- One sheet of the stator in a single-phase fan motor. The stack is 12 mm high; 100,000 stacks a year.
- Centre: a bearing tube 10 mm across, on which the stack is glued.
- Outside: a rotating magnet ring with a 27 mm bore, 18 mm long, four poles, about 0.12 T mean in the gap. It turns clockwise seen from behind.
- The rotor must never park at the dead point where the winding gives no torque.
- Four coils, each 72 turns of 0.36 mm wire, are needle-wound in place over 0.75 mm slot liners.
- The sheets must hold together as a stack before winding, without a separate joining step.

Silicon steel M400-50A, 0.5 mm thick, makes the stack from 24 sheets. That is 2.4 million sheets a year, which calls for a progressive die.

The four teeth are 3 mm wide. A pole's flux gives about 21 × 0.12 × 18/12 / 3 = 1.3 T there, short of saturation. The yoke ring is 1.5 mm, half a tooth, because the flux splits in it. Slot mouths of 1.8 mm let the needle in.

The shoes are not concentric with the magnet. Their radius grows from 12.4 to 13.1 mm in the direction of running, so the gap closes from 1.1 to 0.4 mm and the rotor parks off the dead point.

Each tooth has a half-sheared peg, 1 mm across and 0.25 mm high, over a 0.98 mm pit. The die presses every sheet into the next. Corners are rounded by 0.3 mm.

Pegs on every sheet would also lock each stack to the one before it. So the sheet at the peg end of the stack has a second form: 0.98 mm holes right through in place of pegs and pits, punched in every 24th sheet. The holes grip the pegs of the sheet next to it, which end 0.25 mm short of the far face. In the program this form is `end_sheet`, and `result` is the form of the other 23.

The model, in CadQuery:

```python
"""Lamination."""

from math import cos, degrees, hypot, radians, sin
import cadquery as cq

STACK_BORE = 10.06
LAMINATION_T = 0.5
INTERLOCK_R, INTERLOCK_D, INTERLOCK_PIT, INTERLOCK_H = 8.5, 1, 0.98, 0.25
POLES, STATOR_R, SHOE_R, YOKE_R, TOOTH_W, SLOT_MOUTH, SLOT_CORNER, SHOE_TAPER = 4, 13.1, 11.6, 6.5, 3, 1.8, 0.3, 0.7


def polar(r, angle):
    return r * cos(radians(angle)), r * sin(radians(angle))


def stator_outline(outer_r, bore_r):
    """Yoke, teeth and pole shoes."""
    slots = (
        cq.Workplane("XY")
        .polarArray(SHOE_R, 45, 360, POLES)
        .rect(6, SLOT_MOUTH)
        .extrude(LAMINATION_T)
    )
    return (
        cq.Workplane("XY")
        .circle(outer_r)
        .circle(SHOE_R)
        .extrude(LAMINATION_T)
        .cut(slots)
        .union(cq.Workplane("XY").rect(2 * SHOE_R, TOOTH_W).extrude(LAMINATION_T))
        .union(cq.Workplane("XY").rect(TOOTH_W, 2 * SHOE_R).extrude(LAMINATION_T))
        .union(cq.Workplane("XY").circle(YOKE_R).extrude(LAMINATION_T))
        .cut(cq.Workplane("XY").circle(bore_r).extrude(LAMINATION_T))
    )


mouth = degrees(SLOT_MOUTH / 2 / STATOR_R)
lamination = stator_outline(STATOR_R + 1, STACK_BORE / 2)

# The air gap narrows along each shoe in the way of running, so that the rotor parks about 6 degrees past dead centre
shoe = (
    cq.Workplane("XY")
    .moveTo(*polar(STATOR_R, mouth - 45))
    .threePointArc(polar(STATOR_R - SHOE_TAPER / 2, 0), polar(STATOR_R - SHOE_TAPER, 45 - mouth))
    .lineTo(*polar(2 * STATOR_R, 45))
    .lineTo(*polar(2 * STATOR_R, -45))
    .close()
    .extrude(LAMINATION_T)
)
for i in range(POLES):
    lamination = lamination.cut(shoe.rotate((0, 0, 0), (0, 0, 1), i * 360 / POLES))

lamination = (
    lamination.edges("|Z")
    .filter(lambda e: hypot(e.Center().x, e.Center().y) > YOKE_R - 0.1)
    .fillet(SLOT_CORNER)
)

# Half-sheared interlocks: the die presses each sheet's pegs into the pits of the next
pegs = (
    cq.Workplane("XY")
    .workplane(offset=LAMINATION_T)
    .polarArray(INTERLOCK_R, 0, 360, POLES)
    .circle(INTERLOCK_D / 2)
    .extrude(INTERLOCK_H)
)
pits = (
    cq.Workplane("XY")
    .polarArray(INTERLOCK_R, 0, 360, POLES)
    .circle(INTERLOCK_PIT / 2)
    .extrude(INTERLOCK_H)
)

# Every 24th sheet, at the peg end of its stack, has through holes instead, so that the die keeps the stacks apart
holes = (
    cq.Workplane("XY")
    .polarArray(INTERLOCK_R, 0, 360, POLES)
    .circle(INTERLOCK_PIT / 2)
    .extrude(LAMINATION_T)
)
end_sheet = lamination.cut(holes)

result = lamination.union(pegs).cut(pits)
```
